Each side of a walking toy needs a beam that ties two legs to the body and carries three turning shafts.

Positions along the beam from the drive axle, all on one line:
- Leg pins at -48, -40, +16 and +24 mm.
- Running pins for two gears at -32 and -16.
- A spacer pin from the body at -24.
- The drive axle at 0.

Pins and axle are 4.7 to 4.8 mm across and need 4.9 holes. Collars of 5.9 enter either face by up to 0.7. Sprung lips of 5.5 catch 0.8 below the far face.

The layer between legs and gears is 8.0 mm wide. At worst one foot carries the whole toy, 1.2 N, 24 mm beyond the nearest support. Pieces should suit other models on an 8 mm pitch, and a child may fit the beam either way round. Make 200,000 a year.

All the positions fall on an 8 mm pitch, so I fill the row: ten equal holes, 79.4 mm overall. The two spare ones make it an ordinary beam for other models, and equal faces let it go on either way round.

It is ABS in a plain two-plate mould, with 0.5° draft from the middle to both faces. Every hole is 4.9 mm with a 6.2 x 0.8 mm counterbore at each end, for a collar on one side and a lip on the other. The beam is 7.8 mm thick, leaving 0.2 in its layer.

A solid bar would sink between the holes. Waisted pockets from both faces leave a 1.2 mm web, 1.0 mm edges and about 1.25 mm round each hole, or 0.6 mm at its counterbores.

Load hardly matters. The bending moment is 1.2 x 24 = 29 N mm, under 1 MPa across a hole.

The part in CadQuery (millimetres):

```python
"""Inner beam. The origin is the middle of the beam; the drive axle runs in the hole at x = 12."""

import math
import cadquery as cq

PITCH = 8.0
PLAY = 0.1  # every brick stands this far inside its cell
BRICK_W = PITCH - 2 * PLAY
DRAFT = 0.5
SLOPE = math.tan(math.radians(DRAFT))
HOLE_D = 4.9  # Technic pin hole
CBORE_D, CBORE_H = 6.2, 0.8  # Technic counterbore
BEAM_H = 7.4
POCKET_R, POCKET_W, POCKET_FILLET, BEAM_WEB = 3.7, 5.4, 0.25, 1.2
INNER_HOLES = 10


def waisted_pocket():
    """The pocket between two neighbouring holes, narrowing from the face down to the web."""
    depth = (BRICK_W - BEAM_WEB) / 2
    y = POCKET_W / 2
    x = PITCH / 2 - math.sqrt(POCKET_R**2 - y**2)
    waist = PITCH / 2 - POCKET_R
    outline = (
        cq.Workplane("XY", origin=(0, 0, BRICK_W / 2))
        .moveTo(-x, -y)
        .lineTo(x, -y)
        .threePointArc((waist, 0), (x, y))
        .lineTo(-x, y)
        .threePointArc((-waist, 0), (-x, -y))
        .close()
        .val()
    )
    top = outline.fillet2D(POCKET_FILLET, outline.Vertices())
    floor = top.offset2D(-depth * SLOPE, "intersection")[0].moved(cq.Location((0, 0, -depth)))
    return cq.Solid.makeLoft([top, floor], True)


def pin_hole():
    """Half of a pin hole with its counterbore, from the middle of the beam to its face."""
    shoulder = BRICK_W / 2 - CBORE_H
    return (
        cq.Workplane("XZ")
        .polyline([
            (0, 0),
            (HOLE_D / 2, 0),
            (HOLE_D / 2 + shoulder * SLOPE, shoulder),
            (CBORE_D / 2 - 2 * CBORE_H * SLOPE, shoulder),
            (CBORE_D / 2, BRICK_W / 2),
            (0, BRICK_W / 2),
        ])
        .close()
        .revolve(360, (0, 0), (0, 1))
        .val()
    )


count = INNER_HOLES

holes = [((k - (count - 1) / 2) * PITCH, 0) for k in range(count)]
between = [((a[0] + b[0]) / 2, 0) for a, b in zip(holes, holes[1:])]

pocket = waisted_pocket()
hole = pin_hole()
pockets = cq.Workplane("XY").pushPoints(between).eachpoint(lambda loc: pocket.moved(loc))
pin_holes = cq.Workplane("XY").pushPoints(holes).eachpoint(lambda loc: hole.moved(loc))

result = (
    cq.Workplane("XY")
    .slot2D((count - 1) * PITCH + BEAM_H, BEAM_H)
    .extrude(BRICK_W / 2, taper=DRAFT)
    .cut(pockets)
    .cut(pin_holes)
    .mirror("XY", union=True)
)
```
